- Covers the openings in the display bezel of a benchtop chiller. Users read digits and the coolant level through it, and press three keys through it.
- Datum: the middle of the display, seen from the front, x right, y up, in mm.
- Openings in the bezel behind it: digits 54 × 22 at (0, 14); keys, 20 mm round, at y −20 and x −24, 0 and 24; level window, an upright slot 10 × 46 at (−66, −10).
- An alarm buzzer sounds through a 3 mm hole at (−40, −13), which must stay open.
- The bezel's face is flat ABS from x −119 to 119 and y −38 to 44.
- Wet fingers and splashes of water and glycol reach it, and it is wiped clean.
- Annual quantity: 2,000.

One sheet has to be clear over the digits and level window, yet bend under a fingertip at the keys. Polycarbonate film of 0.25 mm does both: it is transparent and tough, and flexes over a 20 mm opening. It is cut on a steel-rule die and glued to the bezel.

- At 170 × 74 mm it covers every opening but the buzzer's. The narrowest glued border is 4 mm, under the level window, so splashes are kept out at the edges.
- Between neighbouring keys 24 − 20 = 4 mm of bezel remains for glue, so each key moves its own patch of film.
- A 3 mm hole lies over the buzzer's hole and lets the alarm out.
- The corners have a 5 mm radius, because a sharp corner of film lifts when it is wiped.

The part in OpenSCAD (millimetres):

```openscad
// Overlay. Clear film over digits, keys and level window

$fn = 96;

buzzer_at = [-40, -13];
sound_hole = 3;
overlay = [170, 74, 0.25];
corner_radius = 5;
eps = 0.01;

module rounded_rectangle(size, radius) {
    offset(r = radius)
        square([size[0] - 2 * radius, size[1] - 2 * radius], center = true);
}

difference() {
    linear_extrude(height = overlay[2])
        rounded_rectangle([overlay[0], overlay[1]], corner_radius);

    translate([buzzer_at[0], buzzer_at[1], -eps])
        cylinder(d = sound_hole, h = overlay[2] + 2 * eps);
}
```
